The end segment of a prosthetic finger has a metal bone, a rubber grip on the palm side, and a hard cover on its back, which is the part wanted here. Datum: the segment's pivot pin, z toward the tip, y toward the back, mm.

- Bone: 9.8 wide round the pin, a shoulder 12.6 wide up to z 16, then a tang 6.4 wide up to z 33.
- Link arms beside the pin leave 10.3 between them. They hold the bone by a second pin at (y, z) −4.9, 9.3 and end at z 13; above z 9 they stay on the palm side of y 0.
- Rubber tip: meets the cover along a curve near (y, z) −3, 18; 0.4, 21.6; −1.9, 30; −4.4, 39, and forms the end, at z 47.
- Neighbouring fingers are 19.6 apart; keep the segment within 15 wide.
- It takes knocks and scratches, and carries no grip load.
- 300 a year.

Grip loads go through rubber and bone, so the cover only has to look like a finger and survive knocks. PA12 printed in powder does that, takes gloss paint, and needs no mould for a shape that is curved nearly all over its outside.

It sits astride the bone. A groove 6.7 mm wide takes the 6.4 mm tang, holds the cover sideways to within 0.15 mm and gives the adhesive two shallow flanks besides the back. In a groove of exactly 6.4 mm the adhesive would have no room at the flanks, and a print that comes out 0.2 mm tight wouldn't go over the tang; at 6.7 mm such a print still has 0.05 mm a side. The material beside the tang is left solid: the segment is under 14 mm wide, and hollows would only take bonding area away.

Round the pin the cover becomes a hood and narrows to 9.8 mm. That leaves 0.25 mm to each link arm as the segment folds, of which print error and paint can take about 0.1 mm each. The groove's play of 0.15 mm would take more than the rest, so the hood is set flush with the bone's sides before the adhesive hardens. Above z 9 the arms lie wholly on the cover's palm side, and it swells again to the finger's full width.

Toward the end its edge slopes back and stops near z 42, so the rubber forms the whole fingertip and touches objects first.

The model, in FreeCAD:

```python
"""Medium finger cover."""

import math
import FreeCAD as App
import Part
from FreeCAD import Vector

CRANK_L, CRANK_TILT, DISTAL_TILT = 10.5, 88, 60
BONE_W = 9.8
TANG_W, GROOVE_PLAY = 6.4, 0.15  # the play is on each side of the tang, for adhesive and print error
DISTAL_ROWS = ((0.5, 4.6, -5, 5.4), (6, 6.1, -9, 5.8), (13, 6.6, -10.3, 5.8), (19, 6.3, -8.6, 5.4), (25.5, 5.9, -6.8, 4.6),
               (32, 6.6, -10, 3.3), (39, 7.1, -12.4, 1.2), (44, 6.6, -12.5, -1), (47, 4.9, -11.3, -3.2), (48.6, 1.5, -8.7, -6.3))
DISTAL_SIZES = {"long": (1.05, 1), "medium": (0.95, 0.97), "short": (0.84, 0.9)}  # length and girth beyond the root
TANG = ((-4.2, 33, 1), (-1.8, 33, 1), (2, 20, 6))


def lean(length, angle, start=(0, 0)):
    """The (y, z) that lies at a length from start, leaning from z toward -y."""
    return start[0] - length * math.sin(math.radians(angle)), start[1] + length * math.cos(math.radians(angle))


def polar(radius, angle):
    return radius * math.cos(math.radians(angle)), radius * math.sin(math.radians(angle))


def rounded(corners):
    """A polygon through corners (y, z, radius)."""
    points = [Vector(0, y, z) for y, z, _ in corners]
    bends = []
    for k, (_, _, radius) in enumerate(corners):
        p = points[k]
        u = (points[k - 1] - p).normalize()
        v = (points[(k + 1) % len(points)] - p).normalize()
        if radius:
            angle = u.getAngle(v) / 2
            reach = radius / math.tan(angle)
            middle = p + (u + v).normalize() * (radius / math.sin(angle) - radius)
            bends.append((p + u * reach, middle, p + v * reach))
        else:
            bends.append((p, None, p))
    edges = []
    for k, (start, middle, end) in enumerate(bends):
        edges.append(Part.LineSegment(bends[k - 1][2], start).toShape())
        if middle is not None:
            edges.append(Part.Arc(start, middle, end).toShape())
    return Part.Face(Part.Wire(edges))


def slab(face, reach):
    """A face on the YZ plane, extruded by reach to each side."""
    return face.translated(Vector(-reach, 0, 0)).extrude(Vector(2 * reach, 0, 0))


def between(rows, s):
    """The row at s (0 to 1) on smooth curves through the rows, which never overshoot them."""
    steps = [math.hypot(b[0] - a[0], max(abs(v - u) for u, v in zip(a[1:5], b[1:5]))) for a, b in zip(rows, rows[1:])]
    rates = [[(v - u) / h for u, v in zip(a, b)] for a, b, h in zip(rows, rows[1:], steps)]
    slopes = [rates[0], *([2 * p * q / (p + q) if p * q > 0 else 0 for p, q in zip(a, b)] for a, b in zip(rates, rates[1:])), rates[-1]]
    run, k = s * sum(steps), 0
    while k < len(steps) - 1 and run > steps[k]:
        run, k = run - steps[k], k + 1
    t, h = run / steps[k], steps[k]
    return [(1 + 2 * t) * (1 - t) ** 2 * a + t * (1 - t) ** 2 * h * p + t * t * (3 - 2 * t) * b + t * t * (t - 1) * h * q
            for a, b, p, q in zip(rows[k], rows[k + 1], slopes[k], slopes[k + 1])]


def oval(z, x0, x1, y0, y1, front=2, back=2, widest=0.5):
    """A section of a skin; front and back say how full its halves are: 2 is an ellipse, 5 nearly square."""
    points, mid = [], y0 + widest * (y1 - y0)
    for k in range(28):
        c, s = polar(1, 90 + k * 360 / 28)
        n, high = (back, y1 - mid) if s > 0 else (front, mid - y0)
        r = (abs(c) ** n + abs(s) ** n) ** (-1 / n)
        points.append(Vector((x0 + x1) / 2 + (x1 - x0) / 2 * r * c, mid + high * r * s, z))
    curve = Part.BSplineCurve()
    curve.interpolate(Points=points, PeriodicFlag=True, Parameters=[float(k) for k in range(29)])
    return Part.Wire([curve.toShape()])


def skin(rows, section, count=18):
    """A smooth solid through the rows."""
    return Part.makeLoft([section(*between(rows, k / (count - 1))) for k in range(count)], True, False, False, 8)


CRANK_EYE = lean(CRANK_L, CRANK_TILT - DISTAL_TILT)


def bone_side(tang=True):
    """The bone seen from the side: the eye round the pivot pin, the shoulder round the link arms' pin, and the tang for tip and cover."""
    y, z = CRANK_EYE
    top = [(TANG[0][0], z + 6.6, 1.6), *TANG] if tang else [(TANG[-1][0], z + 6.6, 5)]
    return rounded([(4.3, -4.3, 4.2), (-2.9, -4.3, 4.2), (y - 3.9, z - 0.6, 3.5), (y - 3.9, z + 6.6, 2), *top, (TANG[-1][0], 6, 3), (4.3, 2.5, 4)])


def stretched(z, size):
    return z if z < 13 else 13 + (z - 13) * DISTAL_SIZES[size][0]


def distal_skin(size):
    rows = []
    for z, half, palm, back in DISTAL_ROWS:
        girth = 1 + (DISTAL_SIZES[size][1] - 1) * min(max((z - 19) / 20, 0), 1)
        rows.append((stretched(z, size), half * girth, palm, palm + (back - palm) * girth))
    return skin(rows, lambda z, half, *ends: oval(z, -half, half, *ends, 2.2, 2.6, 0.56), 20)


def cover_side(size):
    """What the glossy cover takes of a distal segment, seen from the side."""
    return rounded([(-3, -5, 0), (-3, 18, 2), (0.4, stretched(22, size), 3), (-1.9, stretched(31, size), 20), (-4.4, stretched(40, size), 5),
                    (10, stretched(56, size), 0), (10, -5, 0)])


size = "medium"

y, z = CRANK_EYE
root = [(4.2, -5), (4.2, 1.5), (0, 5), (y - 3, z + 4.6), (-20, z + 8), (-20, -5)]
cuts = [
    slab(bone_side(tang=False), 10),
    slab(rounded([(*point, 0) for point in root]), 10),
    slab(bone_side(), TANG_W / 2 + GROOVE_PLAY),
]
for side in (-1, 1):  # the hood passes between the link arms
    cuts.append(Part.makeBox(4, 10, 10, Vector(side * (BONE_W / 2 + 2) - 2, 0, z - 10.5)))

half = slab(cover_side(size), 10).cut(cuts).removeSplitter()

result = distal_skin(size).common(half)
Part.show(result)
```
